- This ring closes the top of a vacuum valve's chamber and carries its removable cover. Zero is the ring's lower face.
- Below: a chamber 49 outside and 38.6 bore, with a neck 42 across standing 2.5 above zero. The joint is permanent and gas-tight.
- Above: the cover, 57 across, sits at 12.7. Its spigot is 38.3 across and reaches 4 down.
- An O-ring, 37.82 x 1.78, is stretched on that spigot and must be squeezed 20 to 25%.
- Six No. 10-32 screws on a 49.2 circle reach 5.1 below the cover's face.
- Pull on the cover: 1,030 N from the closing screw.
- No screw may open into the vacuum. Bake 150 °C.
- Yearly need: 800.

Two joints meet in this ring: a weld below and a seal that is opened for service above. It is turned from 304, like the chamber it is welded to, then drilled and tapped.

The lower recess is 42.2 x 2.5 and drops over the neck with 0.2 play. The seam then lies in the 38.6 bore, 10.2 below the top, where the welder can see it.

The O-ring's gland is a plain counterbore, 42.8 across and 1.35 deep. It squeezes the cord by (1.78 - 1.35) / 1.78 = 24%, and the faces then meet as a stop.

The screw holes lie outside the gland and are blind. They have 8 of thread and end, with the drill's point, at 11.1, which leaves 1.6 of metal. Each screw carries about 1,030 / 6 = 170 N, so 5.1 of engagement, just over one diameter, is ample.

The part in CadQuery (millimetres):

```python
"""Top flange."""

from math import radians, tan
import cadquery as cq

CHAMBER_D = 38.6
NECK_D, NECK_H, NECK_PLAY = 42, 2.5, 0.2  # the wall runs up into the top flange
TOP_D = 57
FLANGE_H = 12.7
RIM_EDGE = 0.4
GLAND_D, GLAND_H = 42.8, 1.35
SCREWS, BOLT_CIRCLE = 6, 49.2
SCREW_D = 4.83
CORE_D = 4.05
TAP_DEPTH = 8
CORE_DEPTH = 10.4
CARBIDE_POINT = 140
CORE_POINT = CORE_D / 2 / tan(radians(CARBIDE_POINT / 2))

flange = (
    cq.Workplane("XY")
    .circle(TOP_D / 2)
    .extrude(FLANGE_H)
    .edges("%CIRCLE")
    .chamfer(RIM_EDGE)
    .cut(cq.Workplane("XY").circle((NECK_D + NECK_PLAY) / 2).extrude(NECK_H))
    .faces("<Z")
    .edges(cq.selectors.RadiusNthSelector(0))
    .chamfer(RIM_EDGE)
    .faces(">Z")
    .workplane(origin=(0, 0, FLANGE_H))
    .cboreHole(CHAMBER_D, GLAND_D, GLAND_H)
)

screw_hole = (
    cq.Workplane("XZ")
    .polyline([
        (0, 0),
        (SCREW_D / 2, 0),
        (SCREW_D / 2, -TAP_DEPTH),
        (CORE_D / 2, -TAP_DEPTH),
        (CORE_D / 2, -CORE_DEPTH),
        (0, -CORE_DEPTH - CORE_POINT),
    ])
    .close()
    .revolve(360, (0, 0), (0, 1))
    .val()
)
screw_holes = (
    cq.Workplane("XY", origin=(0, 0, FLANGE_H))
    .polarArray(BOLT_CIRCLE / 2, 0, 360, SCREWS)
    .eachpoint(lambda loc: screw_hole.moved(loc), useLocalCoordinates=True)
)

result = flange.cut(screw_holes)
```
